The part wanted carries a worm wheel and passes its torque up to a robot's turning arm.

Heights from the wheel's middle:
- worm wheel: bronze, 55 mm bore, 28 mm wide, with a keyway for a 16 x 10 x 25 mm key; it goes on from below
- a cap under the wheel, clamped against this part
- worm: 44 mm across, its axis 68 mm from the turret's, level with the wheel's middle
- bearing inner ring: 55 mm bore, from +39 to +54 mm
- turret plate: its spigot fills that bore down to +51 mm
- four M8 screws from below, through cap, hub and plate, and two 8 mm dowels at the top, all on a 38 mm circle: screws at 40, 120, 240 and 320 degrees, dowels at 80 and 280
- 20 mm cable way on the axis

Peak torque is 350 N m, in both directions, in gear grease. One per robot, 50 a year.

Key and dowels press hard on small areas, so I choose 7075-T6 over a softer aluminium and turn the hub from both ends.

It runs from -13.97 to +51 mm at 54.97 mm across, which slides into wheel and bearing alike. A 70 mm flange, 5 mm thick, sits directly above the wheel. The cap draws the wheel against it, and it stays clear of the worm. For that the hub ends 0.03 mm short of the wheel's lower face: if both ended at -14 mm, the cap could land on the hub and leave a slightly narrow wheel loose. A wheel's width can be out by more than that, so each hub is turned to its own wheel and stays with it: below the flange it measures 0.02 to 0.04 mm less than the wheel's measured width, 27.97 mm for a wheel of 28.

The keyway is 6 mm deep and open at the bottom, so key and wheel go on together from below. At the peak the key presses with 350 / 0.0275 = 12.7 kN on the keyway's side, 25 × 4.8 mm, or 106 MPa. Each dowel takes 350 / 0.019 / 2 = 9.2 kN; at 12 mm deep that is 96 MPa.

Screws and dowels keep off the keyway's side, where the wall is thinnest. The screw holes are 9 mm and go right through, so the same four screws clamp the whole stack.

The part in CadQuery (millimetres):

```python
"""Turret hub. z from the wheel's middle.."""

import math
import cadquery as cq

CLEAR = {3: 3.4, 4: 4.5, 5: 5.5, 6: 6.6, 8: 9.0}  # ISO 273
LEAD_IN = 0.5
ROLLER_BORE = 55
ROLLER_W = 15
TURRET_SET = (4, 1, 36, 25, 28)
BLOCK_FOOT = 31
BASE_TOP = 374
BASE_ROOF = 10
TURRET_T = 12
TURRET_BEARING_Z = BASE_TOP - 2
TURRET_TOP = TURRET_BEARING_Z + ROLLER_W + TURRET_T
TURRET_PCD, TURRET_WAY, TURRET_PIN, TURRET_PIN_DEEP, TURRET_SPIGOT = 38, 20, 8, 12, 3  # circle of screws and dowels, cable way, dowel and its depth in the hub, height of the plate's spigot
TURRET_KEY = (16, 10, 25, 6, 4.3)  # DIN 6885: width, height, length, depth in the hub and in the wheel
TURRET_NIP = 0.03  # the hub ends that far short of the wheel, so the cap lands on the wheel; turned to the wheel's measured width, 0.02 to 0.04 short


def ring(pcd, count, start=0):
    return [(pcd / 2 * math.cos(math.radians(start + 360 * k / count)), pcd / 2 * math.sin(math.radians(start + 360 * k / count))) for k in range(count)]


TURRET_SCREWS, TURRET_PINS = ([ring(TURRET_PCD, 9)[k] for k in places] for places in ((1, 3, -3, -1), (2, -2)))

TURRET_MESH = BASE_TOP - BASE_ROOF - BLOCK_FOOT
TURRET_HUB_TOP = TURRET_TOP - TURRET_T - TURRET_SPIGOT - TURRET_MESH

c, r, face, (wide, _, long, sunk, _) = LEAD_IN, ROLLER_BORE / 2 - 0.015, TURRET_SET[4] / 2, TURRET_KEY
low = TURRET_NIP - face

hub = (
    cq.Workplane("XZ")
    .polyline([
        (TURRET_WAY / 2, low),
        (r, low),
        (r, face),
        (35, face),
        (35, face + 5),
        (r, face + 5),
        (r, TURRET_HUB_TOP),
        (TURRET_WAY / 2, TURRET_HUB_TOP),
    ])
    .close()
    .revolve(360, (0, 0, 0), (0, 1, 0))
    .faces("<Z or >Z").edges().chamfer(c)
    .edges(cq.selectors.RadiusNthSelector(-1)).chamfer(c)
)

# keyway, open at the lower end
keyway = (
    cq.Workplane("YZ", origin=(sunk - ROLLER_BORE / 2, 0, -face))
    .rect(wide, 2 * (long + 2.5))
    .extrude(-ROLLER_BORE)
    .edges("|X").fillet(2.5)
)

result = (
    hub.cut(keyway)
    .faces(">Z").workplane(origin=(0, 0, 0))
    .pushPoints(TURRET_SCREWS).hole(CLEAR[8])
    .faces(">Z").workplane(origin=(0, 0, 0))
    .pushPoints(TURRET_PINS).hole(TURRET_PIN, TURRET_PIN_DEEP)
)
```
